- The white, tapered, faceted outer body of a desk robot; it carries the turning head.
- Datum: ground under the neck axis; front −y, mm.
- Chassis below: skirt's edge at z 15. Four towers bear at z 91, at (±36, −54.5) and (±49, 2); 3 mm thread-forming screws come up through them.
- Skirt's two front corners: open beyond x ±45.3 and y −49, up to z 40; the chassis closes them from behind.
- Head's bearing unit: hangs from a face at z 121, with screws at (0, −23) and (±19, 16). A 24 mm ring stands 1 mm proud of it as pilot.
- Neck: 21 across, turns in the roof. Head's underside: z 133.5.
- A 2.3 mm thick tooth under the head, lower edge z 130.7, starts at x −42 and must be stopped after 175° either way.
- Front panel 56.4 x 77.4 x 1.6; removable back panel 63.4 x 71.4, on two M3 screws, over the sockets of the chassis's main board.
- Three leads come down to that board and must be held clear of the bearing unit's gears: six wires of 0.9 mm, two of 1.3 and three of 0.9.
- Head loads: 50 N down at y −20, 30 N sideways at z 210, 2 N m twist.
- Indoors; 1,500 yearly.

A large visible cover at this volume is an injection moulding, in white ABS with a 2 mm wall. The sides lean in by 2.5° above the skirt, so the core draws out downward. The two panel openings are formed by slides; the front one has a ledge to glue its panel on.

Four posts hang from the roof to z 91. They are 37 mm long, so each is cored out behind its 9 mm pilot hole to avoid a thick root. The bearing unit gets a round seat at z 121, with 1.4 mm ribs out to its three screw bosses. The sideways 30 N makes 2,670 N mm there, some 70 N on one screw. The roof's hole is 23 mm, about 1 mm clear of the neck.

The stop is a 5 mm hollow pin at x 42, reaching z 132.8, just under the head. The twist gives 2/0.042 = 48 N, about 1.75 mm above the roof: some 7 MPa in bending.

The rib that holds the leads hangs from the roof alone, where the head hides its sink mark. Carried on to the 2 mm side wall, it would be 1.8 to 2.5 mm thick where it joined; over about 1.2 mm, a sink mark is likely to show outside. So it ends at x −52, which leaves a gap to that wall of 2.6 mm at the roof and more below.

CAD program (build123d, mm):

```python
"""Body shell."""

import math
from build123d import *

DRAFT = 1
LEAST_DRAFT = 0.6
PLAY = 0.3  # on the diameter of a round slip fit, or on each side of a flat one
LEAD_IN = 0.4
INSERT_D = 4
PILOT_D, PILOT_L, BOSS_D = 2.3, 7.6, 6.2  # for thread-forming screws of 3 mm
POST_CORE_D, POST_PILOT_L = 3.2, 9  # a tall boss is cored out behind its pilot hole
INSERT_BOSS_D = 8
RIB = 1.4
WIRE_D, SUPPLY_D = 0.9, 1.3
SKIRT_Z, WAIST_Z, TOP_Z = 15, 40, 130
BODY_HALF_X, BODY_HALF_Y = 61, 66  # the back mirrors the front
NOTCH_X, NOTCH_Y = 45.3, -49
BODY_PLAN = [(36.5, -BODY_HALF_Y), (45.5, -63.5), (BODY_HALF_X, -38)]
LEAN = 2.5
WALL = 2
CEILING_Z = TOP_Z - WALL
PANEL_W, PANEL_H, PANEL_MID = 57, 78, 44  # PANEL_MID: up the wall from the waist
PANEL_RECESS, PANEL_T = 1.2, 1.6
LEDGE_W, LEDGE_T, LEDGE_LAP = 2.5, 1.2, 1.5  # behind the front panel
HATCH_W, HATCH_H, HATCH_MID = 64, 72, 51  # the back panel, over the main board's sockets
HATCH_REBATE, HATCH_PAD_T, HATCH_EAR_T = 2, 2.8, 4.3  # the panel is thicker at its screws
HATCH_SCREWS = [(-22, HATCH_H / 2 - 5.5), (22, HATCH_H / 2 - 5.5)]
COMB_X, COMB_Y, COMB_Z, COMB_FOOT, COMB_WALL_Z = -26, 26, 76, 16, 100  # the rib whose slots hold the leads from above
COMB_END = -52  # short of the side wall, where a sink mark would show; the rib's lower edge slopes toward COMB_WALL_Z at that wall
WIRE_GRIP = 0.2  # a slot squeezes the insulation of its wires, which lie in single file
NECK_SLOT, SWITCH_SLOT, HALL_SLOT = (-30, WIRE_D, 7), (-34, SUPPLY_D, 4), (-38, WIRE_D, 4)  # x, wire, depth
TOWERS = [(side * x, y) for x, y in ((36, -54.5), (49, 2)) for side in (-1, 1)]  # the floor's towers meet posts from the roof
TOWER_Z = 91
SPINDLE_BEARING = (15, 17.9, 24, 5)  # 6802
HOUSING_D = 28.4
PILOT = 1  # the unit's upper bearing stands out by this and centres it
UNIT_SCREWS = [(-23, 0), (16, -19), (16, 19)]
HEAD_Z = 133.5
NECK_HOLE = 23
HEAD_UNIT_Z = 121
STOP_R = 42
STOP_D = 5
STOP_CORE_D = 2
STOP_GAP = 0.7
UP = (Align.CENTER, Align.CENTER, Align.MIN)
CUT = Mode.SUBTRACT
FLIP = Rot(180, 0, 0)
ABOUT = Rot(0, 0, 180)  # carries the front wall's plane round to the back
FRONT_WALL = Plane(Pos(0, -BODY_HALF_Y, WAIST_Z) * Rot(90 - LEAN, 0, 0) * Pos(0, PANEL_MID, 0))
BACK_WALL = Plane(ABOUT * Pos(0, -BODY_HALF_Y, WAIST_Z) * Rot(90 - LEAN, 0, 0) * Pos(0, HATCH_MID, 0))
HEAD_UNIT = Plane((0, 0, HEAD_UNIT_Z), x_dir=(0, 1, 0), z_dir=(0, 0, -1))
HATCH_SCREWS_AT = [Pos(x, y, -0.15) * Rot(LEAN, 0, 0) for x, y in HATCH_SCREWS]  # they lie level
PANEL_SEAT = PANEL_RECESS + PANEL_T


def level(z):
    return Plane.XY.offset(z)


def run(height, angle=DRAFT):
    """How far a drafted face leans over a height."""
    return height * math.tan(math.radians(angle))


def rectangle(x0, x1, y0, y1):
    with BuildSketch() as outline:
        with Locations(((x0 + x1) / 2, (y0 + y1) / 2)):
            Rectangle(abs(x1 - x0), abs(y1 - y0))
    return outline.sketch


def centred(width, length):
    return rectangle(-width / 2, width / 2, -length / 2, length / 2)


def plan(corners, inset=0):
    """An outline that is symmetric both ways, from the corners of its front right quarter."""
    right = [*corners, *[(x, -y) for x, y in corners[::-1]]]
    with BuildSketch() as outline:
        Polygon(*right, *[(-x, -y) for x, y in right], align=None)
        if inset:
            offset(amount=-inset, kind=Kind.INTERSECTION)
    return outline.sketch


def section(*points):
    """A half section of (radius, z) corners, to revolve about z."""
    with BuildSketch(Plane.XZ) as outline:
        Polygon(*points, align=None)
    return outline.sketch


def drafted(outline, z0, z1, angle=DRAFT):
    """The outline at z0, drawn up or down to z1; its sides lean in by angle on the way, or out if that is negative."""
    with BuildPart() as prism:
        extrude(level(z0) * outline, z1 - z0, dir=(0, 0, 1))
        draft([face for face in prism.faces() if abs(face.normal_at().Z) < 0.5], Plane((0, 0, z0), z_dir=(0, 0, z1 - z0)), angle)
    return prism.part


def peg(d, z0, z1, angle=DRAFT):
    """A round boss or core, d across at its tip z1, that grows toward its root z0."""
    with BuildPart() as cone:
        revolve(section((0, z0), (d / 2 + run(abs(z1 - z0), angle), z0), (d / 2, z1), (0, z1)), Axis.Z)
    return cone.part


def bore(d, depth, lead=LEAD_IN):
    """The room of a bore that runs down from z = 0, with its lead-in."""
    with BuildPart() as room:
        revolve(section((0, 0), (0, -depth), (d / 2, -depth), (d / 2, -lead), (d / 2 + lead, 0)), Axis.Z)
    return room.part


def insert_hole(depth):
    return bore(INSERT_D, depth, 0.2)


def pilot_hole(depth=PILOT_L):
    """The room of a cored pilot hole that runs down from z = 0, with its lead-in."""
    r, lean = PILOT_D / 2, run(depth / 2, LEAST_DRAFT)
    with BuildPart() as room:
        revolve(section((0, 0), (0, -depth), (r - lean, -depth), (r + lean, -LEAD_IN), (r + LEAD_IN, 0)), Axis.Z)
    return room.part


def post_core(tip, root):
    """The room behind the pilot hole of a tall boss that hangs from root down to tip."""
    return peg(POST_CORE_D, root, tip + POST_PILOT_L, LEAST_DRAFT)


def hull(inset, top):
    """The body's form up to top, a skirt under a taper, set in by inset."""
    with BuildPart() as form:
        add(drafted(plan(BODY_PLAN, inset), WAIST_Z, SKIRT_Z, -LEAST_DRAFT))
        add(drafted(plan(BODY_PLAN, inset), WAIST_Z, top, LEAN))
    return form.part


def notches(wall=0):
    """The room of the skirt's two corner notches, grown by wall."""
    with BuildPart() as room:
        corner = rectangle(NOTCH_X - wall, 2 * BODY_HALF_X, -2 * BODY_HALF_Y, NOTCH_Y + wall)
        add(drafted(corner, WAIST_Z + wall, SKIRT_Z, -LEAST_DRAFT))
        mirror(about=Plane.YZ)
    return room.part


def recess(wall, outline, depth):
    """An outline on the front or back wall, sunk in level, the way that the mould's slide runs."""
    with BuildPart() as room:
        extrude(wall * outline, depth / math.cos(math.radians(LEAN)), dir=(0, -wall.z_dir.Y, 0))
    return room.part


def panel_recess():
    """The front panel's seat and the opening within its ledge."""
    with BuildPart() as room:
        add(recess(FRONT_WALL, centred(PANEL_W, PANEL_H), PANEL_SEAT))
        add(recess(FRONT_WALL, Pos(0, LEDGE_W / 2) * centred(PANEL_W - 2 * LEDGE_W, PANEL_H - LEDGE_W), PANEL_SEAT + LEDGE_T))
    return room.part


def hatch():
    """The back panel's opening, rebated along both sides, and the holes of its two inserts."""
    with BuildPart() as room:
        add(recess(BACK_WALL, centred(HATCH_W, HATCH_H), WALL / 2))
        add(recess(BACK_WALL, centred(HATCH_W - 2 * HATCH_REBATE, HATCH_H), HATCH_PAD_T))
        with Locations(*[BACK_WALL * at * Pos(0, 0, -HATCH_PAD_T) for at in HATCH_SCREWS_AT]):
            add(insert_hole(HATCH_EAR_T + 0.1))
            Cylinder(INSERT_D / 2 + 0.2, WALL / 2, align=UP)
    return room.part


def neck_hole():
    return peg(NECK_HOLE, TOP_Z, HEAD_UNIT_Z + PILOT + 0.1, LEAST_DRAFT)


with BuildPart() as room:
    add(hull(WALL, CEILING_Z))
    fillet(room.edges().group_by(Axis.Z)[-1], WALL / 2)
with BuildPart() as inside:
    # Ledge of the front panel, whose two sides run up to the roof
    with BuildSketch(FRONT_WALL.offset(-WALL / 2)):
        with Locations((0, -PANEL_H / 2 - LEDGE_LAP)):
            Rectangle(PANEL_W + 2 * LEDGE_LAP, TOP_Z, align=(Align.CENTER, Align.MIN))
            Rectangle(PANEL_W - 2 * LEDGE_W, TOP_Z, align=(Align.CENTER, Align.MIN), mode=CUT)
            Rectangle(PANEL_W, LEDGE_LAP + 2 * LEDGE_W, align=(Align.CENTER, Align.MIN))
    extrude(amount=WALL / 2 - PANEL_SEAT - LEDGE_T)
    # Two ears that hang from the roof, for the back panel's screws
    for x, y in HATCH_SCREWS:
        with BuildSketch(BACK_WALL.offset(-WALL)):
            with Locations((x, y - INSERT_BOSS_D / 2)):
                Trapezoid(INSERT_BOSS_D, 2 * INSERT_BOSS_D, 90 + DRAFT, align=(Align.CENTER, Align.MIN))
        extrude(amount=WALL - HATCH_PAD_T - HATCH_EAR_T)
    # Rib from the roof alone, with a slot without draft for each lead from above to be pressed into
    with BuildPart(mode=Mode.PRIVATE) as comb:
        add(drafted(rectangle(COMB_END, COMB_X, COMB_Y - RIB / 2, COMB_Y + RIB / 2), COMB_Z, TOP_Z, -LEAST_DRAFT))
        with BuildSketch(Plane.XZ):
            Polygon((COMB_X - COMB_FOOT, COMB_Z), (-BODY_HALF_X, COMB_WALL_Z), (-BODY_HALF_X, COMB_Z), align=None)
        extrude(amount=BODY_HALF_Y, both=True, mode=CUT)
        with BuildSketch(Plane.XZ):
            for x, wire, depth in (NECK_SLOT, SWITCH_SLOT, HALL_SLOT):
                with Locations((x, COMB_Z)):
                    Rectangle(wire - WIRE_GRIP, depth, align=(Align.CENTER, Align.MIN))
                    Trapezoid(wire - WIRE_GRIP + 2 * LEAD_IN, LEAD_IN, 45, align=(Align.CENTER, Align.MIN))
        extrude(amount=BODY_HALF_Y, both=True, mode=CUT)
    add(comb.part)
    add(hull(WALL / 2, TOP_Z - WALL / 2), mode=Mode.INTERSECT)
with BuildPart() as shell:
    add(hull(0, TOP_Z))
    add(room.part, mode=CUT)
    add(notches(), mode=CUT)
    add(inside.part)
    add(panel_recess(), mode=CUT)
    add(hatch(), mode=CUT)
    # Posts that the floor's towers are screwed to
    with Locations(*TOWERS):
        add(peg(BOSS_D, CEILING_Z, TOWER_Z, LEAST_DRAFT))
        add(post_core(TOWER_Z, TOP_Z), mode=CUT)
    with Locations(*[Pos(x, y, TOWER_Z) * FLIP for x, y in TOWERS]):
        add(pilot_hole(POST_PILOT_L), mode=CUT)
    # Seat of the head's joint unit, with ribs out to its screws
    seat_h = CEILING_Z - HEAD_UNIT_Z
    with Locations(HEAD_UNIT):
        add(peg(HOUSING_D, -seat_h, 0))
    for x, y in UNIT_SCREWS:
        with Locations(HEAD_UNIT * Rot(0, 0, math.degrees(math.atan2(y, x)))):
            add(drafted(rectangle(0, math.hypot(x, y), -RIB / 2, RIB / 2), -1, -seat_h, -DRAFT))
        with Locations(HEAD_UNIT * Pos(x, y, 0)):
            add(peg(BOSS_D, -seat_h, 0))
            add(pilot_hole(), mode=CUT)
    with Locations(HEAD_UNIT):
        add(bore(SPINDLE_BEARING[2] + PLAY, PILOT + 0.1), mode=CUT)
    add(neck_hole(), mode=CUT)
    # Pin that stops the head
    with Locations((STOP_R, 0)):
        add(peg(STOP_D, TOP_Z, HEAD_Z - STOP_GAP, LEAST_DRAFT))
        add(peg(STOP_CORE_D, HEAD_Z - STOP_GAP, TOP_Z - 0.5), mode=CUT)

result = shell.part
```
